At one end of a battery tray, two rows of AA cells must be joined in series and connected to the circuit board below. The rows' axes are 14.7 mm apart, 7.15 mm above the tray's floor and 15.85 mm above the board's underside. Each row has a guide slot 11.2 mm wide and 1 mm front to back, its front open over the middle 8.6 mm; between the slots a post 3.5 mm wide stands 6 mm high, and the floor has a 2.2 x 1 mm hole under each axis. One row arrives with its plus pip, which may be only 1.0 mm long, while the guide's face is 1.5 mm in front of the part; the other ends in a 5.6 mm coil spring of 0.6 mm wire that presses with 8 N. Motor peaks reach 0.36 A, and the air may be damp. One goes into each of 100,000 products a year.

One stamping can do both jobs: join the rows and reach the board. I use 0.4 mm C260 brass, which conducts, forms and solders well, and plate it with nickel against damp.

Two plates, 11 x 12 mm, drop into the slots and stand on the tray's floor. A bridge 5.5 mm high joins them. It starts 6.5 mm above the floor and so clears the post by 0.5 mm. From each plate a leg 1.6 mm wide goes through the floor and 1 mm past the board's underside, for soldering.

A flat plate would lie 1.5 mm behind the guide's face, out of reach of a 1.0 mm pip. So each plate has a dimple 0.9 mm high, which leaves 0.6 mm to reach. On the other row the same dimple, 4.2 mm wide at its base, centres the spring, whose inside is 4.4 mm. The dimples are pressed with 45 degree sides, and the blank's corners are rounded by 0.3 mm.

The part in CadQuery (millimetres):

```python
"""Link contact. The origin is midway between the rows' axes, on the part's back; y points up and z toward the cells."""

import cadquery as cq

TRAY_Z = 190.2
TRAY_T = 1.5
CELL_D = 14.3
ROW = 7.35
CELL_Z = TRAY_Z + TRAY_T + CELL_D / 2
CONTACT, CONTACT_T, DIMPLE, DIMPLE_D, LEG_W = (11, 12), 0.4, 0.9, 2.4, 1.6
GUIDE_H = 6
BOARD_Z = 183


def contact_blank():
    """The link's flat: two plates, each with a leg that is soldered in the board, bridged over the post between their slots."""
    foot, toe, (w, h) = -CELL_D / 2, BOARD_Z - 1 - CELL_Z, CONTACT
    right = [
        (ROW - w / 2, foot + GUIDE_H + 0.5),
        (ROW - w / 2, foot),
        (ROW - LEG_W / 2, foot),
        (ROW - LEG_W / 2, toe),
        (ROW + LEG_W / 2, toe),
        (ROW + LEG_W / 2, foot),
        (ROW + w / 2, foot),
        (ROW + w / 2, foot + h),
    ]
    return right + [(-x, y) for x, y in right[::-1]]


def dimples(z):
    return (
        cq.Workplane("XY", origin=(0, 0, z))
        .pushPoints([(-ROW, 0), (ROW, 0)])
        .circle(DIMPLE_D / 2 + DIMPLE)
        .extrude(DIMPLE, taper=45)
    )


def make_link():
    blank = (
        cq.Workplane("XY")
        .polyline(contact_blank())
        .close()
        .extrude(CONTACT_T)
        .edges("|Z")
        .fillet(0.3)
    )
    return blank.union(dimples(CONTACT_T)).cut(dimples(0))


result = make_link()
```
